The radio operator will sooner or later drive this sprayer into a tree. We want a bar across the front that takes the blow before the battery door does.

Two arms hold it, each 30 mm wide and 40 high, centred 265 mm either side of the middle. Their front ends are level with the door's face. The door is 554 mm wide and begins 24 mm above the arms' centre line. It must keep opening forward, so stay below it. Nothing may hang more than 20 mm below the arms' centre line, or ground clearance suffers.

Worst case: the full machine, 960 kg, meets a trunk at mid-width at its top speed, 4.3 km/h, and both tracks go on pushing at full force, 6 kN. 300 a year.

A trunk at mid-width makes the bar a beam on two supports, 530 mm apart. The moment is 6 kN × 530 / 4 = 795 N·m.

The height available is 20 mm below the arms' centre line and under 24 above it, so a tube 40 mm high fits and matches the arms. From front to back it is 60 mm deep, with a 4 mm wall. Its section modulus is about 10,700 mm³, which gives 74 MPa against 235 for S235. Under the push alone it bends by about 0.3 mm and springs back.

Its 60 mm depth is also the distance it keeps between trunk and door. At 580 mm long it covers the door with 13 mm over on each side, and reaches 10 mm past the arms, which leaves room to weld.

The blow is harder than the push. At 4.3 km/h the full machine carries 685 J. Against a trunk that doesn't give, a 40 mm square tube with a 3 mm wall, which would bear the push, folds at about 10.3 kN and goes back at least 66 mm, so the trunk reaches the door. The 60 × 40 × 4 mm tube folds at about 24 kN and, with the tracks still pushing, goes back 38 mm of its 60. After such a blow the bar is bent and must be replaced, but the trunk stays off the door. At 3.2 kg it weighs 1.3 kg more than the square tube, and it makes the machine 20 mm longer.

It is one straight saw cut at each end, welded to the arms and painted with the carrier.

The part in FreeCAD (millimetres):

```python
"""Bumper. Stands ahead of the battery door and bears the tracks' whole thrust.

Drawn on end: x runs forward, z along the bar from its left end, 20 ahead of its back.
"""

import FreeCAD as App
import Part
from FreeCAD import Vector

BUMPER_TUBE = (60, 40, 4, 6)  # depth from front to back, height, wall, corner radius
BACK_X = -20  # the bar's back, which is welded to the arms' ends
BUMPER_L = 580


def rounded_bar(x, y, w, h, r, length):
    bar = Part.makeBox(w, h, length, Vector(x, y, 0))
    corners = [e for e in bar.Edges if abs(e.CenterOfMass.z - length / 2) < 1e-6]
    return bar.makeFillet(r, corners)


def tube(stock, length):
    w, h, wall, r = stock
    outer = rounded_bar(BACK_X, -h / 2, w, h, r, length)
    inner = rounded_bar(
        BACK_X + wall, -h / 2 + wall, w - 2 * wall, h - 2 * wall, r - wall, length
    )
    return outer.cut(inner)


result = tube(BUMPER_TUBE, BUMPER_L)
Part.show(result)
```
